An electrical box stands inside the sealed hull of an underwater robot, held at two ears 5 mm thick, each with a 6.6 mm hole for an M6 × 16 screw from above. Below the box hangs a float switch, 25 mm long, which has to detect the first oil or water on the hull's 4 mm floor without touching it. Two supports, 100 a year, carry the box off that floor, which must not be pierced.

The float switch sets the height. A post of 27 mm leaves it 2 mm above the floor, so that a shallow puddle already reaches it.

A plain round post is enough for a light box: S235 bar, 16 mm across, turned to length and welded to the floor. Mild steel welds to the hull without trouble.

The M6 thread is blind, 13 mm deep from the top. The screw passes 5 mm of ear and uses 11 of it. The drilled hole ends some 9 mm above the foot, so neither the hull's floor nor the weld is opened to the water outside. Both rims have a 0.5 mm chamfer.

The part in FreeCAD (millimetres):

```python
"""Box post."""

import math
import FreeCAD as App
import Part
from FreeCAD import Vector

PITCH = {3: 0.5, 4: 0.7, 5: 0.8, 6: 1, 8: 1.25, 10: 1.5, 12: 1.75, 16: 2}  # ISO metric coarse
TAP_DRILL = {3: 2.5, 4: 3.3, 5: 4.2, 6: 5, 8: 6.8, 10: 8.5, 12: 10.2, 16: 14}
DRILL_POINT = 118
POST_H = 27
POST_D, POST_THREAD = 16, 13


def point_depth(d):
    return d / 2 / math.tan(math.radians(DRILL_POINT / 2))


def drill_depth(d, thread):
    return thread + 3 * PITCH[d]


def tapped(d, thread):
    """A blind tapped hole down from z = 0, drilled three pitches deeper."""
    core, deep = TAP_DRILL[d], drill_depth(d, thread)
    point = point_depth(core)
    hole = Part.makeCylinder(d / 2, thread, Vector(0, 0, -thread))
    drill = Part.makeCylinder(core / 2, deep - thread, Vector(0, 0, -deep))
    tip = Part.makeCone(0, core / 2, point, Vector(0, 0, -deep - point))
    return hole.fuse(drill).fuse(tip).removeSplitter()


d = POST_D
length = POST_H
thread = 6
depth = POST_THREAD

post = Part.makeCylinder(d / 2, length)
post = post.makeChamfer(0.5, [e for e in post.Edges if isinstance(e.Curve, Part.Circle)])
post = post.cut(tapped(thread, depth).translated(Vector(0, 0, length)))

result = post
Part.show(result)
```
